- Holds the four sockets into which a drone's battery plugs are pushed, so that the circuit board below feels none of the force.
- Datum: the top of the aircraft's lower plate, and the middle of the socket row.
- Sockets: bodies 13 × 27, reaching 10 below their flanges, at ±14 and ±42 along the row. The flanges sit at height 69. Each has two holes for 2.9 mm tapping screws, 17.5 either side of the row's line.
- Tapping screws come up through the lower plate at ±53.5 along the row and ±14 across.
- A board 70 wide runs beneath, across the row, its top at height 8. Eight thick cables rise from it.
- An upper plate at 58 to 60 has a 118 × 48 opening.
- Push: taken as 100 N, one plug at a time.
- 30 a year.

The push has to go round the board and into the lower plate, so the part is a small table: a top on two end legs. Its openings and many screw holes suit printing in PA12, which also insulates and needs no mould at 30 a year.

It is 114 × 44 mm, which leaves 2 mm all round in the upper plate's opening. The legs are 7 mm thick and stand 100 mm apart, clear of the board and its cables. Each has an 18 mm wide window.

The 8 mm top is weakest beside an inner socket, where openings and screw holes leave 12 mm of width. A 100 N push there gives 2,300 N·mm on 126 mm³, or 18 MPa, under half of what PA12 bears. Socket openings have 0.3 mm of play all round. The tapping screws cut their own threads in 2.3 mm holes.

The part in build123d (millimetres):

```python
"""Inlet bridge. The origin is in the middle of the socket row, 29 above the lower plate's top."""

from build123d import *

HALF_GAP = 29
PLUG_Y = 128
PACK_PLUGS = (-42, -14, 14, 42)
INLET_SIZE = (13, 27)
INLET_SCREW = 17.5
BRIDGE_SIZE, BRIDGE_Z, BRIDGE_T = (114, 44), 40, 8
BRIDGE_SCREWS = [(x, PLUG_Y + y) for x in (-53.5, 53.5) for y in (-14, 14)]
LOW = (Align.CENTER, Align.CENTER, Align.MIN)
CUT = Mode.SUBTRACT
UP = (0, 0, 1)


def facing(at, way, x=None):
    """A place whose z axis points along way."""
    return Plane(at, x_dir=x, z_dir=way).location


def boss(d, at, way, height, mode=Mode.ADD):
    with Locations(facing(at, way)):
        Cylinder(d / 2, height, align=LOW, mode=mode)


def drill(d, at, way, depth):
    boss(d, at, way, depth, CUT)


def block(xs, ys, zs, mode=Mode.ADD):
    with Locations((sum(xs) / 2, sum(ys) / 2, sum(zs) / 2)):
        Box(abs(xs[1] - xs[0]), abs(ys[1] - ys[0]), abs(zs[1] - zs[0]), mode=mode)


(length, width), under = BRIDGE_SIZE, BRIDGE_Z - BRIDGE_T
with BuildPart() as part:
    with BuildSketch(Plane.XY.offset(-HALF_GAP)):
        RectangleRounded(length, width, 3)
    extrude(amount=HALF_GAP + BRIDGE_Z)
    block((7 - length / 2, length / 2 - 7), (-width, width), (-HALF_GAP, under), CUT)
    block((-length, length), (-9, 9), (8 - HALF_GAP, under - 6), CUT)
    for x, y in BRIDGE_SCREWS:
        drill(2.3, (x, y - PLUG_Y, -HALF_GAP), UP, 10)
    with BuildSketch(Plane.XY.offset(under)):
        with Locations(*[(x, 0) for x in PACK_PLUGS]):
            Rectangle(INLET_SIZE[0] + 0.6, INLET_SIZE[1] + 0.6)
            with GridLocations(0, 2 * INLET_SCREW, 1, 2):
                Circle(2.3 / 2)
    extrude(amount=BRIDGE_T, mode=CUT)

result = part.part
```
